300 rims a year are needed for the steered drive wheel of a warehouse truck. A polyurethane tyre is bonded on: 230 mm outside, 23 mm thick, 75 mm wide.

Datum: the gearbox hub's flange face, positive toward the gearbox.

- The wheel's middle plane must lie at +21.5 mm, on the steering axis.
- The hub has a pilot 59.9 mm in diameter, standing 12 mm out of the face, and five M12 studs on a 90 mm circle, 30 mm long. The nuts are 10.8 mm high.
- The hub flange is 116 mm in diameter. The gearbox nose behind it is 108 mm, as far as +62.5 mm, where the case widens to 150 mm.
- Loads: 5.2 kN on the wheel and 287 N m of drive torque.
- The wheel must come off outward after its nuts.

The mid-plane lies 21.5 mm to the gearbox side of the flange, so the rim has to reach back over the hub. That makes it a cup with its web at the outer side. The web is 16 mm thick, and the rim extends from -16 to +59 mm, 3.5 mm short of the gearbox case.

The cup's bore is 160 mm, clear of the 116 mm flange by 22 mm all round. With the outside at 184 mm for the tyre, a 12 mm wall remains.

A 60 mm bore centres the wheel on the pilot. Five 13.5 mm holes clear the studs, and 14 mm of stud stands out for a 10.8 mm nut. Clamping friction carries the torque: 287 N m is 6.4 kN at the stud circle.

I turn it from continuously cast ductile iron. At 300 a year this wastes some metal but needs no pattern.

The part in build123d (millimetres):

```python
"""Wheel rim. z = 0 is the web's outer face and z runs toward the gearbox; the hub's flange face, the brief's datum, is at z = 16."""

from math import cos, radians, sin
from build123d import *

WHEEL_W = 75
WHEEL_RIM_D = 184
WHEEL_WEB = 16
WHEEL_STUD_R = 45
WHEEL_PILOT = 60
CUT = Mode.SUBTRACT
ON = (Align.CENTER, Align.CENTER, Align.MIN)
CLEAR = {3: 3.4, 4: 4.5, 5: 5.5, 6: 6.6, 8: 9, 10: 11, 12: 13.5, 16: 17.5}  # ISO 273, medium


def outline(*corners):
    """A sketch through corners (x, y) or (x, y, radius)."""
    with BuildSketch() as sketch:
        Polygon(*[corner[:2] for corner in corners], align=None)
        for x, y, *radius in corners:
            if radius and radius[0]:
                fillet(sketch.vertices().sort_by_distance((x, y, 0))[0], radius[0])
    return sketch.sketch


def ring_of(radius, count, start=0):
    return [(radius * cos(radians(start + 360 * k / count)), radius * sin(radians(start + 360 * k / count))) for k in range(count)]


def holes(d, spots, z0=-30, z1=60):
    """Holes along z."""
    with Locations(*[(x, y, z0) for x, y in spots]):
        Cylinder(d / 2, z1 - z0, align=ON, mode=CUT)


def half_section(*corners):
    """The half section of a round piece about z, through corners (diameter, z) or (diameter, z, chamfer)."""
    spots = [Vector(c[0] / 2, c[1]) for c in corners]
    path = []
    for k, (corner, spot) in enumerate(zip(corners, spots)):
        beside = (spots[k - 1], spots[(k + 1) % len(spots)])
        path += [spot + (other - spot).normalized() * corner[2] for other in beside] if len(corner) > 2 else [spot]
    return Plane.XZ * outline(*[(p.X, p.Y) for p in path])


WHEEL_CUP = 160
WHEEL_STUDS = ring_of(WHEEL_STUD_R, 5, 90)

with BuildPart() as rim:
    revolve(half_section((WHEEL_PILOT, 0, 1), (WHEEL_RIM_D, 0), (WHEEL_RIM_D, WHEEL_W), (WHEEL_CUP, WHEEL_W, 1),
                         (WHEEL_CUP, WHEEL_WEB, 4), (WHEEL_PILOT, WHEEL_WEB, 1)).faces(), Axis.Z)
    holes(CLEAR[12], WHEEL_STUDS)

result = rim.part
```
